This upright links a drone's landing skid to the side of its frame. Heights are from the floor: the skid's top is at 16 mm and the frame's underside at 225 mm, and M3 cross bolts hold the upright at 38 mm, running fore and aft, and at 199 mm, running across; the fittings at both ends will be bored to suit it. A touchdown on one end of the skid brings 85 N upward, 160 mm before or behind the upright, and propeller tips pass 25 mm from its centre line at a height of 189 mm. Six are needed a year.

The load on the skid's end bends the leg fore and aft with 85 × 160 = 13,600 N mm over its whole free length. A round tube 12 mm across with a 1 mm wall has a section modulus of 88 mm³, so it sees 155 MPa; 6061-T6 yields at 240. A 10 mm tube of the same wall would reach 235 MPa, with nothing in hand. At 12 mm the blade tips still pass 19 mm away.

The tube is sawn to 202 mm, so it stands from 18 to 220 mm and touches neither skid nor frame. The two 3.4 mm cross holes, 20 and 181 mm from the foot, are drilled in a jig that holds them at right angles. The upper one runs across, so it lies on the neutral axis of the fore-and-aft bending. The lower one cuts the most stressed walls, which would see about 240 MPa, right at yield, if the fitting round it took no share; a landing on one end of the skid must be tested. Black anodising finishes it.

CAD program (OpenSCAD, mm):

```openscad
// Leg.

$fn = 96;

M3_CLEAR = 3.4;
TUBE_D = 12;
TUBE_WALL = 1;
LEG_FOOT = 18;
LEG_HEAD = 220;
TEE_BOLT = 38;
SOCKET_BOLT = 199;
RIGHT = [0, 90, 0];
AFT = [-90, 0, 0];
LEG_HOLES = [TEE_BOLT - LEG_FOOT, SOCKET_BOLT - LEG_FOOT];
eps = 0.01;

// Stands on z = 0. holes: [height, the way it is drilled].
module tube(length, holes) {
    difference() {
        cylinder(d = TUBE_D, h = length);
        translate([0, 0, -eps])
            cylinder(r = TUBE_D / 2 - TUBE_WALL, h = length + 2 * eps);
        for (hole = holes)
            translate([0, 0, hole[0]])
                rotate(hole[1])
                    cylinder(d = M3_CLEAR, h = TUBE_D + 1, center = true);
    }
}

tube(LEG_HEAD - LEG_FOOT, [[LEG_HOLES[0], AFT], [LEG_HOLES[1], RIGHT]]);
```
